Status lamps on the board of a toy controller have to show as two even strips of light in its top face. Each strip fills a 13.6 x 1.9 mm slot with round ends, through a deck that lies 3.6 to 5.0 mm above the board, and then a slightly wider slot in a cover that ends at 6.0 mm; the finished face should be level there. The lamps sit on the board below and must not be crushed when a child presses the strip, nor may the piece drop out upward. Two go into every controller, 40,000 a year.

The piece is moulded in diffusing polycarbonate, which spreads the light of separate lamps along the strip and is tough under fingers.

The visible bar is 13.4 x 1.7 mm, 0.1 mm clear of the deck's slot all round, and ends level with the cover. In its middle a flange 6 mm long and 2.9 mm wide overlaps the deck by 0.5 mm a side, 0.1 mm below it, so the bar cannot come out upward.

A foot of 2 x 1.7 mm stands on the board. It takes the finger's push, and the rest of the underside stays 2.5 mm above the board, free for the lamps. The mould parts on top of the flange and the gate sits at the bar's end, under the deck, so neither mark shows. The bar tapers by 0.5° for release.

The part in build123d (millimetres):

```python
"""Light bar. Its foot stands on the main board. Its origin is the middle of the flange's top, which the deck holds captive."""

from build123d import *

GRID = 8
HEIGHT = 31
DRAFT = 0.5
MAIN_Z = 3 * GRID
PANEL_T = 1
DECK_TOP = HEIGHT - PANEL_T
DECK_Z = DECK_TOP - 1.4
BAR_L = 13.4
BAR_W = 1.7
BAR_PLAY = 0.1
BAR_FLANGE_L, BAR_FLANGE_W, BAR_FLANGE_T, BAR_FOOT_L = 6, 2.9, 1, 2
BAR_Z = DECK_Z - BAR_PLAY
MAIN_T = 1
MAIN_TOP = MAIN_Z + MAIN_T


def level(z):
    return Plane.XY.offset(z)


with BuildPart() as bar:
    with BuildSketch():
        SlotOverall(BAR_L, BAR_W)
    extrude(amount=HEIGHT - BAR_Z, taper=DRAFT)
    with BuildSketch():  # flange and foot
        SlotOverall(BAR_L, BAR_W)
        RectangleRounded(BAR_FLANGE_L, BAR_FLANGE_W, 0.5)
    extrude(amount=-BAR_FLANGE_T)
    with BuildSketch(level(-BAR_FLANGE_T)):
        RectangleRounded(BAR_FOOT_L, BAR_W, 0.3)
    extrude(amount=MAIN_TOP - BAR_Z + BAR_FLANGE_T)

result = bar.part
```
